Design the main cover that keeps rain and spray off a multicopter's electrics. 60 a year. Heights count from the arms' plane, radii from the centre.

- Eight 30 mm arms leave at 22.5° + 45°k; their fold fittings begin at radius 466.
- On each arm line: an M3 post at radius 175, top at +99.5, and a screw support at radius 380, top at +31.2. The support is also a wall that shuts off the shoulder round the arm.
- A separate nose panel covers the two front arms' shoulders. Its edge runs through (150, 16), (298, 36) and (312, 90), measured along and outward across the right front arm, and is mirrored on the left. A lap strip, glued under the main cover's edge and bedded in sealant against the nose, closes the seam.
- Two battery packs lift out upward; their corners reach radius 156.
- A lid with a flat rim of radius 200 seals on a foam ring of the same radius, just above the posts' level.
- A flat belly sheet closes the underside at −34.
- The frame inside reaches 256 mm out to the left and right, up to +19.5. Behind, between two arms, a 70 mm filler neck stands at radius 325.
- Strong sun, downwash, handling. No structural load.

A large, thin, unloaded cover at 60 a year suits one thermoformed sheet, trimmed afterwards. ASA stands up to sun. The skin is 1.2 mm as formed. Its surface is about 1.7 times its plan, and the sheet thins as it stretches, so it starts at 2 mm.

The plan is an eight-pointed star: shoulders cover the arms, and rounded valleys between them save weight, and pass between the frame and the filler neck. The foot's walls lean inward by about 5°, so the sheet releases from its form. The edge ends at −38, which laps the belly sheet by 4 mm.

The top is a flat ledge at +100.7, resting on the posts. It runs from a 332 mm opening out to about radius 202. The packs clear the opening by 10 mm, and the lid's foam ring gets a level seat.

Notches 33 mm wide in the shoulder tips let the shell drop over the arms. They leave the tips open, and the walls at radius 380 keep what enters there from the electrics. Screw holes are 4 mm, and those at radius 380 sit in small sunk pads, so the heads have a flat seat. The front is cut away 0.3 mm outside the nominal seam, half of a 0.6 mm gap to the nose, which the lap strip closes from beneath.

The part in build123d (millimetres):

```python
"""Body shell."""

import functools
import math
from build123d import *

ARMS = 8
PITCH = 360 / ARMS
ARM_ANGLES = [PITCH / 2 + PITCH * k for k in range(ARMS)]
PLATE_T, PLATE_Z = 1.5, 18
DECK_Z = PLATE_Z + PLATE_T
POST_R = 175  # deck posts above the frame
STAR = [(-52, 459, 35, 273, 95), (-30, 457, 33, 270.5, 95), (-8, 455, 31, 268, 95), (8, 450, 28, 265, 95), (19, 439, 24, 262, 95), (27, 415, 21, 258, 95),
        (35, 376, 20, 254, 90), (43, 333, 21, 248, 80), (51, 290, 24, 236, 60), (59, 247, 28, 214, 40), (64, 220, 30, 196, 25)]
SKIN_T, RIM_Z, SHELL_HOLE = 1.2, -38, 4
DOME_R, DOME_H, DOME_Z = 243, 95, 48
POST_L = 80
LEDGE_Z, HATCH_R = DECK_Z + POST_L + SKIN_T, 166  # ledge under the lid
NOTCH_X, NOTCH_W, NOTCH_ROUND = 436, 33, 8.5
NOSE_SEAM, SEAM_GAP, SEAM_ROUND = [(150, 16), (298, 36), (312, 90)], 0.6, 12  # along and across the right front arm
NOSE_ARMS = (5, 6)
RIB_R, PAD_Z, PAD_D = 380, 32.4, 14  # sunk screw pads
FOLD_R = 518
UP = (Align.CENTER, Align.CENTER, Align.MIN)
CUT = Mode.SUBTRACT
SIDES = (1, -1)


def polar(radius, angle):
    return Vector(radius * math.cos(math.radians(angle)), radius * math.sin(math.radians(angle)))


def outline(plane, corners):
    """A closed sketch; a corner with a third number is rounded to that radius."""
    with BuildSketch() as sketch:
        with BuildLine():
            Polyline([c[:2] for c in corners], close=True)
        make_face()
        for c in corners:
            if len(c) > 2:
                fillet(sketch.vertices().sort_by_distance((c[0], c[1], 0))[0], c[2])
    return plane * sketch.sketch


def star(tip, tip_round, valley, valley_round):
    """One level outline of the body: round shoulder tips and round valleys, joined by straight flanks."""
    a, b = Vector(tip - tip_round, 0), polar(valley + valley_round, PITCH / 2)
    out = polar(1, math.degrees(math.atan2((b - a).Y, (b - a).X) - math.acos((tip_round + valley_round) / (b - a).length)))
    outer, inner = a + out * tip_round, b - out * valley_round
    edges = []
    for angle in ARM_ANGLES:
        left_out, left_in, right_out, right_in = (Vector(p.X, s * p.Y).rotate(Axis.Z, angle) for s in SIDES for p in (outer, inner))
        edges += [Edge.make_line(right_in, right_out), Edge.make_three_point_arc(right_out, polar(tip, angle), left_out), Edge.make_line(left_out, left_in),
                  Edge.make_three_point_arc(left_in, polar(valley, angle + PITCH / 2), right_in.rotate(Axis.Z, PITCH))]
    return Wire(edges)


def dome(wall, top):
    """Half the dome's section, wall inside the skin, cut level at top."""
    with BuildSketch(Plane.XZ) as section:
        with BuildLine():
            EllipticalCenterArc((0, DOME_Z), DOME_R - wall, DOME_H - wall, start_angle=0, arc_size=90)
            Polyline((0, DOME_Z + DOME_H - wall), (0, 0), (DOME_R - wall + 2, 0), (DOME_R - wall, DOME_Z))
        make_face()
        with Locations((0, top - wall)):
            Rectangle(4 * DOME_R, DOME_H, align=(Align.CENTER, Align.MIN), mode=CUT)
    return section.sketch


@functools.cache
def body(wall=0):
    """The solid body up to the ledge, wall inside the skin: its steep foot moves inward, its flat crests sink."""
    rows = []
    for z, tip, tip_round, valley, valley_round in STAR:
        flat = min(max((z + 8) / 30, 0), 1)
        inset = wall * (1 - 0.3 * flat)
        rows.append(Pos(0, 0, z - 0.85 * wall * flat) * star(tip - inset, tip_round - inset, valley - inset, valley_round + inset))
    with BuildPart() as solid:
        revolve(dome(wall, LEDGE_Z), Axis.Z)
        add(Solid.make_loft(rows))
        with Locations((0, 0, PAD_Z - wall)), PolarLocations(RIB_R, ARMS, PITCH / 2):
            Cone(PAD_D / 2 + wall / 3, PAD_D / 2 + wall / 3 + 12, 8, align=UP, mode=CUT)
    return solid.part


@functools.cache
def skin():
    """Shell and nose before they are parted."""
    with BuildPart() as shell:
        add(body())
        add(body(SKIN_T), mode=CUT)
        split(bisect_by=Plane.XY.offset(RIM_Z))
        with BuildSketch(Plane.XY.offset(RIM_Z - 1)):
            Circle(HATCH_R)
            with PolarLocations(NOTCH_X + 25, ARMS, PITCH / 2):
                RectangleRounded(50, NOTCH_W, NOTCH_ROUND)
            for radius in (POST_R, RIB_R):
                with PolarLocations(radius, ARMS, PITCH / 2):
                    Circle(SHELL_HOLE / 2)
        extrude(amount=2 * DOME_H, mode=CUT)
    return shell.part


def nose_plan(grow):
    """The nose panel's share of the body, seen from above."""
    right = [Vector(p).rotate(Axis.Z, ARM_ANGLES[NOSE_ARMS[1]]) for p in [*NOSE_SEAM, (FOLD_R, NOSE_SEAM[-1][1])]]
    corners = [(s * p.X, p.Y, *([SEAM_ROUND] if p is right[1] else [])) for s in SIDES for p in right[::s]]
    with BuildSketch() as plan:
        add(outline(Plane.XY, corners))
        offset(amount=grow, kind=Kind.INTERSECTION)
    return plan.sketch


with BuildPart() as shell:
    add(skin())
    extrude(nose_plan(SEAM_GAP / 2), 2 * DOME_H, both=True, mode=CUT)

result = shell.part
```
